Design the contact that joins one blade of an RJ45 plug to a circuit board. Heights are in mm above the board, distances rearward from the socket's face.

- Board: 1.2 thick, plated hole of 0.7 at 8.9; soldered underneath.
- Carrier: a core 1.0 thick with a round front end, centred at 2.7, height 1.3. Its groove is 0.62 wide, and narrows to 0.46 behind 8, where its roof is at height 0.7.
- Free end: stopped from above at height 5.39, in a slot around 9.2.
- Blade: presses down at 7.4, to height 3.68 ±0.13. The plug's body passes at about 3.1 in front of it.
- Force on the blade: 1 to 1.5 N, over 750 matings, without lasting bend.
- Neighbours at a pitch of 1.02; current 1.5 A.
- Quantity: 8,000,000 a year.

Round phosphor bronze wire of 0.5 mm fits the pitch, and at this quantity a multi-slide bends it with little waste. All bends lie in one plane.

A plain arm from the front bend to the blade would be 4.7 mm long. Pressed down by 0.77 mm, it would push with 3 x 337/104 x 0.77 = 7.5 N. So the wire runs forward under the carrier, turns back in a hairpin of 1.05 mm radius and rises to the blade; leg and hairpin flex with the arm. I expect 1 to 1.5 N, to be measured. At 1.5 N the bend sees 1.5 x 6.1 / 0.0123 = 740 MPa, so the wire must be of spring temper, about 1,000 MPa.

Under its stop the arm starts at 10 degrees, to stay under the plug's body when pressed, and then rises at 27. Formed to that shape it would only touch the stop, without preload, and press more lightly on the blade. By the squares of their levers, leg, hairpin and arm give (61 + 107 + 42) / 337 = 0.62 mm per newton square to the arm, or 0.68 mm downward; pressed down by 0.77 ±0.13 mm, the arm would push with only 0.9 to 1.3 N. So the whole arm is formed 1 degree steeper, starting at 11 and rising at 28, and the program draws it so, free of its stop. The stop then holds the tip down by 0.11 mm, and the blade presses the arm down by 0.88 ±0.13 mm, which makes 1.1 to 1.5 N. Formed 3 degrees steeper, it would push with up to 1.8 N, at about 890 MPa in the bend. The tail ends 0.4 mm below the board for soldering. Nickel and a gold flash cover the wire, with thicker gold where the blade wipes.

CAD program (CadQuery, mm):

```python
"""Short contact, as formed, free of its stop. z = 0 is 2.6 below the board's top; y runs rearward from the socket's face."""

import math

import cadquery as cq

PITCH = 1.02
PIN_X = {pin: (4.5 - pin) * PITCH for pin in range(1, 9)}
BOARD_Z = 1.4
TAIL_END = BOARD_Z - 0.4
WIRE, BEND_R, BEND_Y, RISE = 0.5, 1.05, 2.7, 27
LEAD, LEAD_L, KINK_R = 10, 2.3, 2  # the arm starts flatter, so that it stays under the plug's body
TAIL_Y = {pin: 8.9 if pin % 2 else 11.1 for pin in PIN_X}
KNEE_R, LEG_Z, ARM = 0.7, 3.05, 4.5
PRELOAD = 1  # degrees by which the arm is formed steeper than it sits under its stop


def level(z, y=0):
    """The level plane at height z, with its origin at y."""
    return cq.Workplane("XY", origin=(0, y, z))


def contact_bends(tail_y):
    """Knee, hairpin and kink: the radius and angle of each, and the straight after it."""
    return [(KNEE_R, 90, tail_y - KNEE_R - BEND_Y), (BEND_R, LEAD + PRELOAD - 180, LEAD_L), (KINK_R, RISE - LEAD, ARM)]


tail_y = TAIL_Y[1]

path = cq.Workplane("YZ").moveTo(tail_y, TAIL_END).lineTo(tail_y, LEG_Z - KNEE_R)
heading = 90
for radius, angle, length in contact_bends(tail_y):
    chord = 2 * radius * math.sin(math.radians(abs(angle) / 2))
    direction = math.radians(heading + angle / 2)
    heading += angle
    path = path.tangentArcPoint((chord * math.cos(direction), chord * math.sin(direction))).polarLine(length, heading)

contact = level(TAIL_END, tail_y).circle(WIRE / 2).sweep(path.wire())

result = contact
```
